One of two hinged blades on a small drone's rotor that turns clockwise, seen from above. Spin flings it out; when it hits something it must swing back unharmed. Datum: hinge axis at the origin, x outward along the blade, z up, mm.

- Hinge post: 3 across, upright, 5.7 from the rotor axis, between two flat faces 3.1 apart, centred on z = 0.
- Hub barrel: radius 2.4 about the rotor axis.
- The blade must turn freely, by more than 90° each way.
- Hover: 0.27 N from the two blades at 6,600 rpm, for 2.3 mN m at most. Full thrust 0.46 N.
- Nothing may pass 60 from the rotor axis.
- When folded, other arms lie 4 above z = 0; the own arm lies 9 below.
- Hits walls, furniture and fingers: no sharp edges.
- 800,000 a year; the customer fits spares. Two of the drone's four rotors turn anticlockwise; their blades are mirrored and fit the same posts.

A blade that hits furniture should bend and spring back, so the material is polypropylene, moulded in one piece with its eye.

The eye is 2.8 mm thick, with a 3.2 mm bore, which leaves play on the post and between the faces. Its outside is 6.2 mm, so it passes the barrel by 0.2 mm. A 0.3 mm flat on the inner side carries the mould's gate, and the gate's stub cannot touch the barrel.

The tip lies 47.5 mm from the hinge, 53.2 from the rotor axis. In plan the blade is about 12 mm wide near the root and 6 at the tip, and its pitch falls from about 20° to 15°, because the tip moves faster. The leading edge lies on −y for clockwise spin.

The section is cambered with a round nose. It is 1.1 mm thick at the root and 0.85 at the tip, and tapers to 0.74 mm before a short bevel that ends at 0.25. A longer thin tail would not fill in the mould.

The blade also fits the anticlockwise rotors, where it pushes down instead of up, so a customer who mixes up the spares has a drone that tips over at take-off. A raised C, 2 mm tall and 0.2 mm high, therefore marks its hand. It stands in the 0.3 mm deep recess on top of the root, 0.1 mm below the rim, so nothing rubs it. The designer of the mirrored blade is asked for an A of the same size in the same place. The leaflet with the spares must show which rotors take which letter: C at the left front and right rear, A at the other two.

The model, in FreeCAD:

```python
"""Clockwise blade."""

import math
import FreeCAD as App
import Part
from FreeCAD import Vector

BLADE_L = 47.5
EYE_D, EYE_H, POST_D = 6.2, 2.8, 3
GATE_FLAT = 0.3  # on the eye's inner side, so that the gate's vestige clears the hub
BLADE_T, TIP_T, CAMBER = 1.1, 0.85, 0.06  # an aerofoil: its thickness at the root and at the tip
TAIL_T, EDGE_T, BEVEL_L = 0.74, 0.25, 0.9  # it keeps the least wall that fills, up to the bevel of its trailing edge
BLADE_NECK, BLADE_WIDE, BLADE_TIP = (2, 2.2, 0.5, -2.2, -0.3), (13.5, 3.9, 1.3, -8.2, -3.2), (BLADE_L, 2.8, -2.3, -3.3, -3.9)
OVAL_L, OVAL_W = 8.6, 5.2
LETTER_H, LETTER_W, LETTER_RISE = 2, 0.4, 0.2  # the mark of its hand: height, stroke, and rise from the floor of the root's recess


def slot(x, z, length, width, height):
    """An upright slot-shaped block, centred on x, with its base at z."""
    r, half = width / 2, (length - width) / 2
    x0, x1 = x - half, x + half
    edges = [
        Part.LineSegment(Vector(x0, -r, z), Vector(x1, -r, z)).toShape(),
        Part.Arc(Vector(x1, -r, z), Vector(x1 + r, 0, z), Vector(x1, r, z)).toShape(),
        Part.LineSegment(Vector(x1, r, z), Vector(x0, r, z)).toShape(),
        Part.Arc(Vector(x0, r, z), Vector(x0 - r, 0, z), Vector(x0, -r, z)).toShape(),
    ]
    return Part.Face(Part.Wire(edges)).extrude(Vector(0, 0, height))


def blade_rows(count=24):
    """The blade flares from its neck, then tapers straight to its tip."""
    rows = []
    for k in range(count):
        x = BLADE_NECK[0] + (BLADE_L + 0.5 - BLADE_NECK[0]) * k / (count - 1)
        taper = (x - BLADE_WIDE[0]) / (BLADE_L - BLADE_WIDE[0])
        flare = math.sin(math.pi / 2 * min((x - BLADE_NECK[0]) / (BLADE_WIDE[0] - BLADE_NECK[0]), 1)) ** 1.3
        rows.append((x, *[neck + (wide + (tip - wide) * taper - neck) * flare for neck, wide, tip in zip(BLADE_NECK[1:], BLADE_WIDE[1:], BLADE_TIP[1:])]))
    return rows


def camber_line(row, share, lift=0):
    """The point of one row that lies at this share of the chord, from the leading edge."""
    x, y0, z0, y1, z1 = row
    return Vector(x, y0 + (y1 - y0) * share, z0 + (z1 - z0) * share + 4 * share * (1 - share) * CAMBER * (y0 - y1) * math.tanh(x / 8) + lift)


def aerofoil(row):
    """A section with a round nose, thickest at a third of its chord, that tapers to a bevelled trailing edge."""
    thick, bevel = TIP_T + (BLADE_T - TIP_T) * (1 - row[0] / BLADE_L), 1 - BEVEL_L / (row[1] - row[3])
    stations = [(0.03, 0.55 * thick), (0.12, 0.87 * thick), (0.3, thick), (0.6, (2 * thick + TAIL_T) / 3), (bevel, TAIL_T)]  # share of the chord, thickness
    under, over = ([camber_line(row, share, way * t / 2) for share, t in stations] for way in (-1, 1))
    steps = [0.17, 0.35, 0.55, 0.77, 0.95]
    skin = Part.BSplineCurve()
    skin.interpolate(Points=[*reversed(under), camber_line(row, 0), *over], Parameters=[*[-u for u in reversed(steps)], 0.0, *steps])
    tail = [over[-1], camber_line(row, 1, EDGE_T / 2), camber_line(row, 1, -EDGE_T / 2), under[-1]]
    return Part.Wire([skin.toShape(), *[Part.LineSegment(a, b).toShape() for a, b in zip(tail, tail[1:])]])


def make_anticlockwise_blade():
    sections = [aerofoil(row) for row in blade_rows()]
    blade = Part.makeLoft(sections, True, False, False, 8)

    # the tip's rounded outline
    _, lead, _, trail, _ = BLADE_TIP
    corners = [Vector(0, -20, -6), Vector(BLADE_L, trail - 0.1, -6), Vector(BLADE_L, lead + 0.1, -6), Vector(0, 15, -6)]
    trim = Part.Face(Part.makePolygon(corners + corners[:1])).extrude(Vector(0, 0, 10))
    tip_edges = [e for e in trim.Edges if e.CenterOfMass.x > BLADE_L - 0.1 and e.BoundBox.ZLength > 9]
    blade = blade.common(trim.makeFillet(1.4, tip_edges))

    # the eye, with its gate flat
    r, flat = EYE_D / 2, GATE_FLAT - EYE_D / 2
    y, z = math.sqrt(r**2 - flat**2), -EYE_H / 2
    rim = Part.Arc(Vector(flat, -y, z), Vector(r, 0, z), Vector(flat, y, z)).toShape()
    chord = Part.LineSegment(Vector(flat, y, z), Vector(flat, -y, z)).toShape()
    eye = Part.Face(Part.Wire([rim, chord])).extrude(Vector(0, 0, EYE_H))
    blade = blade.fuse(eye).removeSplitter()

    # the oval root, only above the blade
    oval = slot(OVAL_L / 2 + 0.5, -EYE_H / 2, OVAL_L - 1, OVAL_W, EYE_H).cut(blade)
    blade = blade.fuse(max(oval.Solids, key=lambda s: s.CenterOfMass.z)).removeSplitter()

    blade = blade.cut(slot(OVAL_L - 2.9, EYE_H / 2 - 0.3, 4.2, OVAL_W - 1.8, 1))
    return blade.cut(Part.makeCylinder((POST_D + 0.2) / 2, EYE_H, Vector(0, 0, -EYE_H / 2)))


blade = make_anticlockwise_blade().mirror(Vector(0, 0, 0), Vector(0, 1, 0))

# C for clockwise, added after the mirroring; it opens toward the tip
spot = Vector(OVAL_L - 2.9, 0, EYE_H / 2 - 0.3)
letter = Part.makeCylinder(LETTER_H / 2, LETTER_RISE, spot)
letter = letter.cut(Part.makeCylinder(LETTER_H / 2 - LETTER_W, LETTER_RISE, spot))
letter = letter.cut(Part.makeBox(LETTER_H, LETTER_H * 0.4, LETTER_RISE, spot - Vector(0, LETTER_H * 0.2, 0)))

result = blade.fuse(letter).removeSplitter()
Part.show(result)
```
